Two of these hold a forged jaw in the sheet handle of a pair of pliers, for good. The jaw's tang is hardened steel, 6.3 mm thick. A hardened cheek of 1.52 mm lies on each side, so the stack is 9.34 mm. Before joining, the cheeks stand 0.2 mm too wide and must be drawn onto the tang.

Take the rear rivet as datum: the front one sits 24.5 mm forward and 3.5 mm toward the palm. The front one carries the most, 9.7 kN across its axis, shared by both cheeks. Any looseness would show at the jaw's tip, so none is allowed.

Holes will be made to suit, up to 5.5 mm. Each head may stand 4 mm proud and mustn't catch on gloves. The tool lives in damp workshops. We need 200,000 a year.

A joint without play has to fill its holes, so the rivet must be soft enough to swell and still strong in shear. I choose boron steel 23MnB4, cold headed and left unhardened. A press squeezes it until it fills tang and cheeks, and the same stroke draws the cheeks in.

As set, the shank is 5.1 mm across, one diameter from end to end. The front rivet sees 9,700 / 2 / 20.43 = 237 MPa of shear, against a shear yield of about 289 MPa.

Both heads are low domes, 7.5 mm across and 2 mm high. They overlap the hole by 1.2 mm all round, enough to pull on the sheet, and have no edge to catch a glove. Nickel plating keeps off the rust.

CAD program (FreeCAD, mm):

```python
"""Tang rivet."""

import math

import FreeCAD as App
import Part
from FreeCAD import Vector

PLAY, DOME = 0.1, (7.5, 2)
PIVOT = (5, 4.2, DOME, (6.5, 1.5))  # the pliers' pivot rivet, a separate part; only its shank counts here, as both rivets share one hole size
RIVET_HOLE = PIVOT[0] + PLAY
TANG_RIVET = (RIVET_HOLE, RIVET_HOLE, DOME, DOME)  # upset until it fills the holes of tang and cheeks
TANG_T = 6.3
SHEET = 1.52
WIDTH = TANG_T + 2 * SHEET

shank, tail, front, rear = TANG_RIVET


def arc_middle(diameter, height):
    """Radius and height above the rim, halfway along a dome's arc from crown to rim."""
    radius = (diameter**2 / 4 + height**2) / (2 * height)
    angle = math.atan2(height, diameter / 2)
    return radius * math.sin(angle), height - radius * (1 - math.cos(angle))


front_x, front_z = arc_middle(*front)
rear_x, rear_z = arc_middle(*rear)

rear_crown = Vector(0, 0, -rear[1])
rear_rim = Vector(rear[0] / 2, 0, 0)
front_rim = Vector(front[0] / 2, 0, WIDTH)
front_crown = Vector(0, 0, WIDTH + front[1])

profile = Part.Wire([
    Part.Arc(rear_crown, Vector(rear_x, 0, -rear_z), rear_rim).toShape(),
    *Part.makePolygon([rear_rim, Vector(tail / 2, 0, 0), Vector(shank / 2, 0, WIDTH), front_rim]).Edges,
    Part.Arc(front_rim, Vector(front_x, 0, WIDTH + front_z), front_crown).toShape(),
    Part.LineSegment(front_crown, rear_crown).toShape(),
])

result = Part.Face(profile).revolve(Vector(0, 0, 0), Vector(0, 0, 1), 360)
Part.show(result)
```
